The spine of a prosthetic hand is a 3 mm aluminium sheet with a floor and an upright flange at the wrist. Please design the brace for that corner; two go in each hand, 200 a year.

Measure from the corner of the inner faces, y along the floor and z up the flange. The inside bend radius is 3 mm. M2.5 screws come up through the floor at y = 6.5, 21, 33.5 and 50.5, and M2 screws through the flange at z = 11 and 19. The flange's edge is straight up to about z = 23.

A circuit board lies 7 mm above the floor from y = 10 to 48. Its solder joints need 2.5 mm below it from y = 42 to 47. A gear cover begins at y = 55.

Gripping puts 7 N m on the corner, tending to open it, shared by both braces. Use is dry.

The brace must be tall at the flange and low under the board, so it becomes an L: a post 8.5 mm wide and 23 mm high, then a rib 6 mm high. The post ends 1.5 mm before the board. Towards the end the rib drops to 4 mm, which leaves 3 mm for the solder joints, and it stops at y = 54.5, short of the gear cover.

I cut it by laser from 6 mm 6061-T6 plate. That thickness takes M2.5 threads straight into the edge, so no nuts are needed; the six holes are drilled and tapped in a jig. With 3.5 N m on each brace, the upper flange screw pulls 3,500 × 19 / (11² + 19²) = 138 N, which an M2 screw bears easily.

The inner corner is rounded to 3.5 mm, so it clears the 3 mm bend and both edges lie flat. Hollow radii join post, rib and nose, where a sharp corner would start a crack.

The model, in CadQuery:

```python
"""Gusset, drawn from the corner of the inner faces: x along the floor, y up the flange, z through the thickness.

The places of screws, post, top, rib and nose are listed from the hand's zero, 7.5 behind that corner and 12.5 below it; GUSSET_AT takes this off. Only the heights of rib and nose, 6 and 4, count from the floor."""

import math
import cadquery as cq

KNUCKLE_Z = 20
BASE_Z = -7.5
CHASSIS_T, BEND_R = 3, 3
CHASSIS_TOP = KNUCKLE_Z + BASE_Z
GUSSET_T = 6
GUSSET_TOP = 35.5
GUSSET_POST = 16
GUSSET_RIB = (44, 6)
GUSSET_NOSE = (48, 62, 4)
GUSSET_SCREWS, FLANGE_SCREWS = (14, 28.5, 41, 58), (23.5, 31.5)  # places along the floor, and heights on the flange
WRIST_T = 4.5


def belt(discs):
    """The way counter-clockwise round discs (x, y, r), as (start, middle, end) of the arc on each. A negative r is a hollow."""
    turns = [math.atan2(b[1] - a[1], b[0] - a[0]) - math.acos((a[2] - b[2]) / math.dist(a[:2], b[:2])) for a, b in zip(discs, [*discs[1:], discs[0]])]
    arcs = []
    for (x, y, r), a, b in zip(discs, [turns[-1], *turns], turns):
        sweep = (b - a) % math.tau if r >= 0 else -((a - b) % math.tau)
        arcs.append([(x + r * math.cos(t), y + r * math.sin(t)) for t in (a, a + sweep / 2, b)])
    return arcs


def outline(discs):
    arcs = belt(discs)
    last = arcs[-1][2]
    wire = cq.Workplane("XY").moveTo(*last)
    for start, middle, end in arcs:
        if math.dist(last, start) > 1e-6:
            wire = wire.lineTo(*start)
        wire = wire.threePointArc(middle, end)
        last = end
    return wire.close()


def hole(d, depth):
    """A hole up the y axis, ending in a drill's point."""
    return (cq.Workplane("XY")
            .polyline([(0, 0), (d / 2, 0), (d / 2, depth), (0, depth + 0.3 * d)]).close()
            .revolve(360, (0, 0, 0), (0, 1, 0)))


GUSSET_AT = (WRIST_T + CHASSIS_T, CHASSIS_TOP)
GUSSET_EDGE = [(y - GUSSET_AT[0], z, r) for y, z, r in (
    (GUSSET_AT[0] + BEND_R + 0.5, BEND_R + 0.5, BEND_R + 0.5), (GUSSET_NOSE[1] - 1, 1, 1), (GUSSET_NOSE[1] - 1, GUSSET_NOSE[2] - 1, 1), (GUSSET_NOSE[0], GUSSET_NOSE[2] + 3, -3),
    (GUSSET_RIB[0], GUSSET_RIB[1] - 2, 2), (GUSSET_POST + 2, GUSSET_RIB[1] + 2, -2), (GUSSET_POST - 2, GUSSET_TOP - CHASSIS_TOP - 2, 2), (GUSSET_AT[0] + 1, GUSSET_TOP - CHASSIS_TOP - 1, 1))]

gusset = outline(GUSSET_EDGE).extrude(GUSSET_T)

floor_hole = hole(2.5, GUSSET_RIB[1] + 2)
for y in GUSSET_SCREWS:
    gusset = gusset.cut(floor_hole.translate((y - GUSSET_AT[0], 0, GUSSET_T / 2)))

flange_hole = hole(2, GUSSET_POST - GUSSET_AT[0] + 2).rotate((0, 0, 0), (0, 0, 1), -90)
for z in FLANGE_SCREWS:
    gusset = gusset.cut(flange_hole.translate((0, z - CHASSIS_TOP, GUSSET_T / 2)))

result = gusset
```
